Two inductive sensor heads have to see where a gripper's mechanism stands, and they need a target.

It is carried by a moving 8 mm pin with an M5 thread, 8 mm deep, in its end. Measured outward from that end, a fixed plate reaches to 6.3 mm, and the target travels 17.5 mm along an upright slot in it, 8 mm wide. The heads' faces are at 9.3 mm. Their range is 2 mm, and one of them must tell positions about 2 mm apart.

It moves at up to 175 mm/s in greasy surroundings and stops against a bumper at the upper end, so it mustn't work loose. It is fitted before the plate goes on. 400 a year.

Inductive heads respond best to steel, so the flag is free-cutting steel, zinc plated against rust.

It starts as 6 mm hexagon bar, which gives a spanner its grip for tightening without any milling. Across corners that is 6.9 mm, so it clears the 8 mm slot by about 0.5 mm on each side.

The last 3 mm is turned down to 4 mm in diameter. Only this narrow tip comes out of the plate, by 2.2 mm, so the heads switch on a small target and the hexagon stays hidden in the slot. The full length is 8.5 mm, which leaves 0.8 mm to the heads, well within their range.

At the other end an M5 stud, 6.8 mm long, stops short of the thread's end. A relief behind its thread lets the hexagon's shoulder pull up flat on the pin, and thread lock keeps it from working loose.

The part in OpenSCAD (millimetres):

```openscad
// Sensor flag. Hexagon bar with a stud, and a narrow tip that the heads see.

$fn = 96;

SQUARE = 55;
HALF = SQUARE / 2;
CAM_PIN_L = 24;
CAM_PIN_SEAT = 8;
BLADE_T = 10.4;
Y_CAM_PIN = BLADE_T / 2 - CAM_PIN_SEAT;
TRACK_DEPTH = 9;
HEAD_T = 6;
Y_HEAD = HALF + TRACK_DEPTH - HEAD_T;
FLAG_AF = 6;
FLAG_TIP = [4, 3];
FLAG_STUD = 6.8;
FLAG_GAP = 0.8;
FLAG_RELIEF = [3.8, 1.6];
FLAG_L = Y_HEAD - FLAG_GAP - Y_CAM_PIN - CAM_PIN_L;

// A solid of revolution about z, through [diameter, z] points.
module turned(points) {
    rotate_extrude()
        polygon([for (p = points) [p[0] / 2, p[1]]]);
}

module flag() {
    d = FLAG_RELIEF[0];
    w = FLAG_RELIEF[1];
    tip_d = FLAG_TIP[0];
    tip_l = FLAG_TIP[1];

    union() {
        linear_extrude(FLAG_L - tip_l)
            circle(r = FLAG_AF / 2 / cos(30), $fn = 6);
        turned([
            [0, -FLAG_STUD], [4, -FLAG_STUD], [5, 0.5 - FLAG_STUD], [5, -w],
            [d, -w], [d, 0], [tip_d, 0], [tip_d, FLAG_L], [0, FLAG_L]
        ]);
    }
}

flag();
```
